- Carries 0.9 W from a WiFi module's metal can into the circuit board below it, inside a closed toy.
- The gap between the can's lid and the board is 1.7 mm, and varies a little with the socket that carries the module.
- The can is 13.4 x 7.2 mm. The socket stands beside one long edge, 0.35 mm from it, so stay within the can's outline.
- The module is pushed into its socket by hand and has to seat fully. Its pins must not carry a lasting heavy load.
- No loose piece may drop out while the board is turned over.
- Air up to 35 °C. 100,000 a year.

A gap that varies rules out a hard spacer, and paste would not fill 1.7 mm. A soft silicone sheet filled with ceramic, about 5 W/mK, does both jobs.

It is 2 mm thick, so the module squeezes it by 0.3 mm, or 15 %. That makes up for the tolerance of the socket and keeps the force on the pins low.

The outline is 6.5 x 6.5 mm, which leaves 0.35 mm to each long edge of the can and keeps the pad off the socket. Through 42 mm² the pad itself takes 0.9 x 0.0017 / (5 x 0.000042) = 7 K; the contact faces add some. Both faces are tacky, so it stays on the board without glue. It is die cut, with 0.5 mm corner radii.

CAD program (FreeCAD, mm):

```python
"""Thermal pad."""

import FreeCAD as App
import Part
from FreeCAD import Vector

PAD_W = 6.5
PAD_R = 0.5
PAD_T = 2

pad = Part.makeBox(PAD_W, PAD_W, PAD_T, Vector(-PAD_W / 2, -PAD_W / 2, 0))
corners = [
    e for e in pad.Edges
    if abs(e.CenterOfMass.z - PAD_T / 2) < 1e-6
]
pad = pad.makeFillet(PAD_R, corners)

result = pad
Part.show(result)
```
